Please design the lid of a robot's control box. It also carries the hanging mast: when the robot hangs, the mast pulls up on it with about 350 N, and the hooks, on the mast's −y side, add a tipping moment of up to 46 N m.

Datum: x forward from the middle axle, y from the centreline, as x/y in mm.
- The box is 635 × 330 outside, x −330 to 305.
- Side walls take 4 mm wood screws at x −295, −110, 75, 270, y ±159; the end wall at 299/±60.
- Mast foot, M6: −49.2/−38.1, 103.2/−38.1, −49.2/38.1, 103.2/38.1, 65.1/−63.5, 103.2/−63.5.
- Two beams on top, M6: x −215.9 and 241.3, each at y −25.4 and 101.6.
- Leads pass through 20 mm grommets, made for a 12 mm panel, at 195/110 and −72/68.

The mast's foot and the beams are bolted on before the lid closes. Indoors. One a year.

A single flat sheet can close the box and spread the mast's pull, so this is a 635 × 330 mm plywood panel. All its holes go straight through from one face, and the router makes them in one set-up.

The grommets call for 12 mm. That thickness also gives the bolts something firm to clamp, with large washers below.

The mast's six bolts have plain 6.6 mm holes. Four of them stand 152 × 76 mm apart, and two more lie on the −y side, toward the load. The ten wood screws share 350 N at 35 N each; the moment adds up to 46 / 0.318 = 145 N to the row on the −y side, so the joint should be proof-loaded. Their heads are countersunk to lie flush.

The beams' four holes are also 6.6 mm. One spare hole of that size is at −240/65.

The model, in OpenSCAD:

```openscad
// Box top.

$fn = 96;
eps = 0.01;

INCH = 25.4;
BOLT_HOLE = 6.6;
WOOD_HOLE = 4.2;
WOOD_SINK = 8;
PITCH = INCH;
CHANNEL_W = 25.4;
HOLE_LINE = CHANNEL_W / 2;
PLY = 12;
BOX_REAR = -330;
BOX_FRONT = 305;
BOX_HALF = 165;
TOP_SCREW_X = [-295, -110, 75, 270];
END_TOP_SCREW_Y = 60;
SPARE_HOLE_AT = [-240, 65];
GROMMET_HOLE = 20;
FEEDER_LEAD_AT = [195, 110];
SWITCH_LEAD_AT = [-72, 68];
MAST_X = 27;
MAST_Y = 0;
UPRIGHT_W = 2 * INCH;
MAST_FRONT = MAST_Y - UPRIGHT_W / 2;
MAST_BACK = MAST_Y + UPRIGHT_W / 2;
MAST_BOLT_X = [-3 * PITCH, 3 * PITCH];
FOOT_BOLT_X = [1.5 * PITCH, 3 * PITCH];
FOOT_Y = MAST_FRONT - UPRIGHT_W / 2;
POST_X = [-8 * PITCH, 9 * PITCH];
OUTRIGGER_BOLT_Y = [-PITCH, 4 * PITCH];

RAFTER_X = [POST_X[0] - HOLE_LINE, POST_X[1] + HOLE_LINE];
TOP_SCREWS = concat(
    [for (x = TOP_SCREW_X, s = [-1, 1]) [x, s * (BOX_HALF - PLY / 2)]],
    [for (s = [-1, 1]) [BOX_FRONT - PLY / 2, s * END_TOP_SCREW_Y]]
);
TOP_OUTRIGGER_BOLTS = [for (x = RAFTER_X, y = OUTRIGGER_BOLT_Y) [x, y]];
TOP_FRONT_BOLTS = [for (x = MAST_BOLT_X) [MAST_X + x, MAST_FRONT - HOLE_LINE]];
TOP_BACK_BOLTS = [for (x = MAST_BOLT_X) [MAST_X + x, MAST_BACK + HOLE_LINE]];
TOP_FOOT_BOLTS = [for (x = FOOT_BOLT_X) [MAST_X + x, FOOT_Y - HOLE_LINE]];

// Through holes, down from the top face.
module holes(d, depth, mouths) {
    for (mouth = mouths)
        translate([mouth[0], mouth[1], -depth - eps])
            cylinder(d = d, h = depth + 2 * eps);
}

module sunk_holes(d, depth, sink, mouths) {
    holes(d, depth, mouths);
    for (mouth = mouths)
        translate([mouth[0], mouth[1], -sink / 2])
            cylinder(r1 = 0, r2 = sink / 2 + eps, h = sink / 2 + eps);
}

difference() {
    translate([BOX_REAR, -BOX_HALF, -PLY])
        cube([BOX_FRONT - BOX_REAR, 2 * BOX_HALF, PLY]);
    sunk_holes(WOOD_HOLE, PLY, WOOD_SINK, TOP_SCREWS);
    holes(BOLT_HOLE, PLY, concat(TOP_OUTRIGGER_BOLTS, TOP_FRONT_BOLTS, TOP_BACK_BOLTS, TOP_FOOT_BOLTS, [SPARE_HOLE_AT]));
    holes(GROMMET_HOLE, PLY, [FEEDER_LEAD_AT, SWITCH_LEAD_AT]);
}
```
